- Seals a removable flat lid on the folded rim of a vehicle's hull, against rain.
- Datum: midway between the axles; x forward, y left, in mm.
- The lid is 1.5 mm aluminium, from x −96 to 101 and 150 wide, with 5 mm corners. The rim's opening is 14 smaller all round.
- Eight M3 posts, 4.2 across, pass through the joint at (−89, ±50), (94, ±50), (−28, ±68) and (34, ±68). The lid lands on them with a gap of 2.5.
- The lid is opened for service with hand tools and must seal again.
- Needed: 20 a year, plus spares.

The lid is only 1.5 mm thick and its posts stand up to 100 mm apart, so it would bow over a hard seal. I choose closed-cell EPDM foam, which follows an uneven rim at low pressure and does not soak up water.

The sheet is 4 mm thick. The posts stop the lid at 2.5 mm, a squeeze of 38 %, whoever tightens the screws.

The ring uses the whole 14 mm between the lid's edge and the opening, which leaves foam on both sides of every post. The eight holes are 4.5 mm, so the gasket drops over the 4.2 mm posts and is held in place by them while the lid is off. It is cut flat by laser in one closed ring, with no joint to leak.

CAD program (build123d, mm):

```python
"""Deck gasket."""

from build123d import *

CLEAR = {2: 2.4, 3: 3.4, 4: 4.5, 5: 5.5, 8: 8.4}  # clearance holes
RIGHT, LEFT = -1, 1
SIDES = (RIGHT, LEFT)
DECK_GASKET_T = 4
DECK_BAND = 14
DECK_X, DECK_W, DECK_R = (-96, 101), 150, 5
DECK_SCREWS = [*((x, s * 50) for x in (DECK_X[0] + DECK_BAND / 2, DECK_X[1] - DECK_BAND / 2) for s in SIDES),
               *((x, s * (DECK_W - DECK_BAND) / 2) for x in (-28, 34) for s in SIDES)]


def deck_outline(inset=0):
    with BuildSketch() as sketch:
        with Locations((sum(DECK_X) / 2, 0)):
            RectangleRounded(DECK_X[1] - DECK_X[0] - 2 * inset, DECK_W - 2 * inset, DECK_R)
    return sketch.sketch


with BuildPart() as gasket:
    extrude(deck_outline(), DECK_GASKET_T)
    extrude(deck_outline(DECK_BAND), DECK_GASKET_T, mode=Mode.SUBTRACT)
    with Locations(*DECK_SCREWS):
        Hole(CLEAR[4] / 2)

result = gasket.part
```
